This rotor lifts one corner of a 28 g indoor quadcopter, driven directly by a small brushed motor.

- Turns clockwise seen from above.
- Lift: 7 g in a hover at about 24,500 rpm, for at most 0.3 mN·m; about 10 g at 30,000 rpm.
- Shaft: plain, 0.8 mm diameter, standing 3.3 mm above the motor housing's top. The rotor must not rub on the housing.
- Held by the shaft alone. Owners pull a broken one off and push a new one on by hand.
- Nearest body wall: 20 mm from the shaft axis. Next rotor's axis: 62 mm away.
- It can strike furniture and fingers, so no sharp edges.
- 400,000 a year.

Lift at a fixed speed sets the blade area. With a diameter of 31.6 mm, which leaves 4 mm to the body, the tip runs at 41 m/s in a hover. Four blades fill about 35 % of the disc, and the mean lift coefficient comes to about 0.6. Two such blades would need 1.2, more than so small a section can give.

The blades are widest, 6.5 mm, at radius 11, with 22 mm pitch and 5 % camber. Near the hub the angle is capped at 30°. Thickness falls from 0.9 to 0.65 mm, the nose is round and the trailing edge keeps a 0.25 mm land, which fills in the mould and isn't a knife edge.

Moulded PA6 bends in a strike. The 3 mm hub has a plain 0.75 mm bore held to ±0.03, so it is always 0.02 to 0.08 mm tight on the shaft. The bore is 3.1 mm deep, so the hub can sit 0.3 mm above the housing.

CAD program (FreeCAD, mm):

```python
"""Propeller A."""

import math
import FreeCAD as App
import Part
from FreeCAD import Vector

LEAD_IN = 0.3
PROP_D, PROP_PITCH, BLADES = 31.6, 22, 4
HUB_D = 3
HUB_H = 2.9
HUB_DOME = 0.9
BLADE_CAMBER, BLADE_STEEPEST = 0.05, 30
BLADE_ROWS = [(1.1, 1.5, 0.9), (4, 3.2, 0.8), (7.5, 5.2, 0.75), (11, 6.5, 0.7), (13.4, 6.4, 0.7), (14.9, 4.9, 0.68), (PROP_D / 2 - 0.1, 2.8, 0.65)]  # radius, width in plan, thickness
AEROFOIL = [(0.04, 0.6), (0.15, 0.92), (0.35, 1), (0.6, 0.98), (0.82, 0.88)]  # round-nosed: share of the width behind the leading edge, share of the thickness
BLADE_EDGE = 0.25  # the land that the trailing edge runs out to
PROP_BORE, PROP_BORE_DEPTH = 0.75, 3.1  # a press fit all round the 0.8 mm shaft


def camber_point(radius, width, hand, share):
    """A point of a blade's camber line, that share of its width behind the leading edge."""
    slope, ahead = min(PROP_PITCH / (2 * math.pi * radius), math.tan(math.radians(BLADE_STEEPEST))), (0.5 - share) * width
    return Vector(radius, hand * ahead, HUB_H / 2 + slope * ahead + 4 * BLADE_CAMBER * width * share * (1 - share))


def blade(hand):
    sections = []
    for radius, width, thickness in BLADE_ROWS:
        stations = [*[(share, full * thickness) for share, full in AEROFOIL], (1, BLADE_EDGE)]
        upper, lower = ([camber_point(radius, width, hand, share) + Vector(0, 0, side * t / 2) for share, t in stations] for side in (1, -1))
        spline = Part.BSplineCurve()
        spline.interpolate([*reversed(upper), camber_point(radius, width, hand, 0), *lower])
        sections.append(Part.Wire([spline.toShape(), Part.LineSegment(lower[-1], upper[-1]).toShape()]))
    return Part.makeLoft(sections, True, False, False, 8)  # solid, not ruled, not closed, highest degree


hand = -1

outline = Part.makePolygon([Vector(x, 0, z) for x, z in [
    (0, HUB_H + HUB_DOME), (0, PROP_BORE_DEPTH), (PROP_BORE / 2, PROP_BORE_DEPTH), (PROP_BORE / 2, LEAD_IN),
    (PROP_BORE / 2 + LEAD_IN / 2, 0), (HUB_D / 2, 0), (HUB_D / 2, HUB_H)]])
rim, top = Vector(HUB_D / 2, 0, HUB_H), Vector(0, 0, HUB_H + HUB_DOME)
bulge = Vector(HUB_DOME, 0, HUB_D / 2).normalize() * 0.25
dome = Part.Arc(rim, (rim + top) * 0.5 + bulge, top).toShape()
hub = Part.Face(Part.Wire(outline.Edges + [dome])).revolve(Vector(0, 0, 0), Vector(0, 0, 1), 360)

one_blade = blade(hand)
blades = [one_blade.rotated(Vector(0, 0, 0), Vector(0, 0, 1), i * 360 / BLADES) for i in range(BLADES)]

result = hub.multiFuse(blades).removeSplitter()
Part.show(result)
```
